Please design the seal under the screw cap of a drone's 5 L spray tank. The operator opens the cap at every refill, so the seal must stay in the cap and not fall in the tank or the grass.

Measured on the neck's axis:
- Neck: its flat end is a ring from 65 to 71.5 mm across.
- Cap: flat inside, with a plain round recess 77 mm across where the thread ends. Screwed home, its floor lies 1.7 mm above the neck's end.

The tank holds pesticide or liquid fertiliser. A valve limits its inner pressure to 20 mbar, and the liquid may slosh against the cap in flight. We need 200 a year.

Pesticides come with solvents that swell common rubbers, so the ring is fluororubber. It is flat, and 200 a year don't justify a mould or a punch, so it is cut from 2 mm sheet by water jet. It must not be laser-cut: burnt fluororubber gives off hydrogen fluoride, which is highly toxic and corrodes the machine, and a plain extractor only blows it outdoors.

Closed, the gap is 1.7 mm, which squeezes the rubber by 0.3 mm or 15%. That is more than 20 mbar needs, and more than a hand easily gives: rubber of 70 Shore A then presses on the neck's 700 mm² with about 1 MPa, or 700 N, and with friction of 0.2 in the thread and 0.3 under the ring the cap takes some 13 N m. A comfortable 5 N m squeezes the ring by only about 0.1 mm, but still presses it on the neck with nearly 0.4 MPa, over 100 times the tank's pressure. So hand-tight is enough, and the cap needs no wrench.

The outside is cut to 77.6 mm, 0.6 mm larger than the cap's recess. The ring therefore grips the cap by itself and comes away with it, with no glue for the chemicals to attack.

A width of 7 mm brings the inside to 63.6 mm. The neck's narrow end is then covered across its whole width, even if the cap sits a little off centre.

The model, in build123d:

```python
"""Filler gasket."""

from build123d import *

M3_CLEAR = 3.4
FILLER_THREAD = 76
GASKET_T = 2
GASKET_W = 7
THREAD_RELIEF = 1
GASKET_PRESS = 0.6
outside = FILLER_THREAD + THREAD_RELIEF + GASKET_PRESS
wall = GASKET_W
length = GASKET_T
cross_holes = ()

with BuildPart() as cut:
    with BuildSketch():
        Circle(outside / 2)
        Circle(outside / 2 - wall, mode=Mode.SUBTRACT)
    extrude(amount=length)
    for z in cross_holes:
        with Locations((0, 0, z)):
            Cylinder(M3_CLEAR / 2, 2 * outside, rotation=(0, 90, 0), mode=Mode.SUBTRACT)

result = cut.part
```
